A compact robot joint ends in a small loop that must roll freely in a plastic block. This piece joins the two. Lengths count from the block's face, positive into the block.

- Loop: its end stands 0.5 mm before the face and has a 2.98 mm reamed hole through a 4.4 mm wall. Another part moves behind that wall.
- Block: a 4 × 9 × 4 mm ball bearing from 0 to 4 mm and a 3 × 7 × 3 mm one from 13 to 16 mm. A fixed spacer with a 4.4 mm bore lies between their outer rings. The first bearing's inner ring is 5.6 mm across.
- The 7 mm bore goes on to 17.2 mm and ends in a drill point.
- Both bearings go on from the far end and must stay on.
- Load: 50 N sideways, acting 14 mm before the face.
- Six a year, indoors.

Bending decides the material. At the loop's mouth, 50 N × 13.5 mm = 675 N mm acts on a 3 mm spigot, which gives 255 MPa. I turn the stem from 42CrMo4 bar, bought tempered to about 30 HRC, and oil it against rust.

The spigot is pressed in with 0.02 mm interference. It is 4.2 mm long, so it can't come through the 4.4 mm wall. A 5.4 mm collar, 0.5 mm thick, sets the gap and touches only the bearing's inner ring.

The journals are 4 mm and 3 mm, turned in one chucking with the collar so that they run true. The step between them lies 0.3 mm short of the second bearing, so that bearing never jams on it. A groove behind it takes a 2.3 mm E-clip, 6 mm across, which turns freely in the 7 mm bore.

The model, in CadQuery:

```python
"""Loop stem. Pressed into the loop up to its collar while it is still bare; both bearings then slide on from the tail, and a clip keeps them."""

import cadquery as cq

LEAD = 0.3  # lead-in chamfer of fits
STEM_BEARING, TAIL_BEARING = (4, 9, 4), (3, 7, 3)  # 684 and 683
STEM_CLIP = (2.3, 6, 0.6)
E_GROOVE_W = 0.7
PIN_END = 1
STEM_COLLAR_D = 5.4
STEM_COLLAR_T = 0.5
STEM_SPIGOT_D = 3
STEM_SPIGOT = 4.2
STEM_SPACER_L = 9


def turned(*outline):
    """A solid of revolution about z from its outline (radius, z)."""
    return cq.Workplane("XZ").polyline(outline).close().revolve(360, (0, 0), (0, 1))


TAIL_AT = STEM_BEARING[2] + STEM_SPACER_L
STEM_L = TAIL_AT + TAIL_BEARING[2]
STEM_STEP, STEM_TOP, STEM_TIP = TAIL_AT - LEAD, STEM_L + E_GROOVE_W + PIN_END, -STEM_COLLAR_T - STEM_SPIGOT

spigot, collar, front, tail, groove = (d / 2 for d in (STEM_SPIGOT_D, STEM_COLLAR_D, STEM_BEARING[0], TAIL_BEARING[0], STEM_CLIP[0]))

result = turned(
    (0, STEM_TIP), (spigot - LEAD, STEM_TIP), (spigot, STEM_TIP + LEAD), (spigot, -STEM_COLLAR_T),
    (collar, -STEM_COLLAR_T), (collar, 0), (front, 0), (front, STEM_STEP - LEAD), (front - LEAD, STEM_STEP),
    (tail, STEM_STEP), (tail, STEM_L), (groove, STEM_L), (groove, STEM_L + E_GROOVE_W), (tail, STEM_L + E_GROOVE_W),
    (tail, STEM_TOP - LEAD), (tail - LEAD, STEM_TOP), (0, STEM_TOP),
)
```
